Behind the right side of an incubated shaker sit a power supply and a relay, which give off about 30 W. We need the removable panel that closes this side and lets cooling air in. The opening in the cabinet's 1.52 mm wall is 666 mm wide and open at the bottom. It is 501.4 mm high at the front and 618.8 at the back, its top sloping evenly between. The panel should lie flush with the wall. Two M4 screws hold it, one 8 mm in from each side of the opening and 289 mm above the bottom edge. Stiffening bars and hooks, designed separately, are welded to its back and carry its weight. An M5 earth stud is welded there too, 348 mm from the front side of the opening and 65 mm above the bottom edge, as mains wiring runs behind the panel. Everything is powder-coated, about 0.08 mm a face, except round that stud. Fingers must not get through. It is an indoor lab, and we build 400 a year.

To lie flush, the panel is flat 1.52 mm DC01, the wall's own thickness. It follows the opening with a 0.8 mm gap at the sides and top, which still leaves more than 0.6 mm once both edges are coated. The bottom edge is level with the wall's.

For air there are 175 upright slots of 25 x 4.5 mm, some 189 cm² in all. Carrying off 30 W at a 10 K rise takes about 2.5 l/s, so air enters at only 0.13 m/s and needs no fan. A slot 4.5 mm wide keeps fingers out. The slots stand in 25 columns, every other one lifted by half a pitch, with 5.5 mm of metal between columns.

That many equal holes suit a turret punch, with one tool for all of them. The two screw holes are 4.5 mm.

The model, in CadQuery:

```python
"""Service panel, seen from outside. x runs toward the cabinet's back, from the middle of its depth; y is the height above the floor, so the bottom edge lies at 295."""

from math import radians, tan
import cadquery as cq

THIN = 1.52
CLEAR = {3: 3.4, 4: 4.5, 5: 5.5, 6: 6.6, 8: 9}
SEAM = 0.8
HALF_D = 370
BOTTOM = 295
FRONT_TOP = 830
SLOPE = 10
RISE = tan(radians(SLOPE))
SERVICE_Y, SERVICE_DROP, SERVICE_SCREW_Z = (-328, 338), 41, 584
VENT_AT, VENT_SLOT, VENT_PITCH, VENT_COUNT = (72, 335), (25, 4.5), (10, 32), (25, 7)
PANEL_EDGE = 8


def top(y):
    """Height of the cabinet's sloping top above the floor; y is the distance behind the middle of its depth, drawn here as x."""
    return FRONT_TOP + (HALF_D + y) * RISE


def staggered(at, pitch, count):
    """Columns of holes, every other one lifted by half a pitch."""
    return [(at[0] + i * pitch[0], at[1] + (j + i % 2 / 2) * pitch[1]) for i in range(count[0]) for j in range(count[1])]


SERVICE_SCREWS = [(SERVICE_Y[0] + PANEL_EDGE, SERVICE_SCREW_Z), (SERVICE_Y[1] - PANEL_EDGE, SERVICE_SCREW_Z)]


def service_opening(gap):
    y0, y1 = SERVICE_Y[0] + gap, SERVICE_Y[1] - gap
    return [(y0, BOTTOM), (y1, BOTTOM), (y1, top(y1) - SERVICE_DROP - gap), (y0, top(y0) - SERVICE_DROP - gap)]


result = (
    cq.Workplane("XY")
    .polyline(service_opening(SEAM))
    .close()
    .pushPoints(SERVICE_SCREWS)
    .circle(CLEAR[4] / 2)
    .pushPoints(staggered(VENT_AT, VENT_PITCH, VENT_COUNT))
    .slot2D(*VENT_SLOT, angle=90)
    .extrude(THIN)
)
```
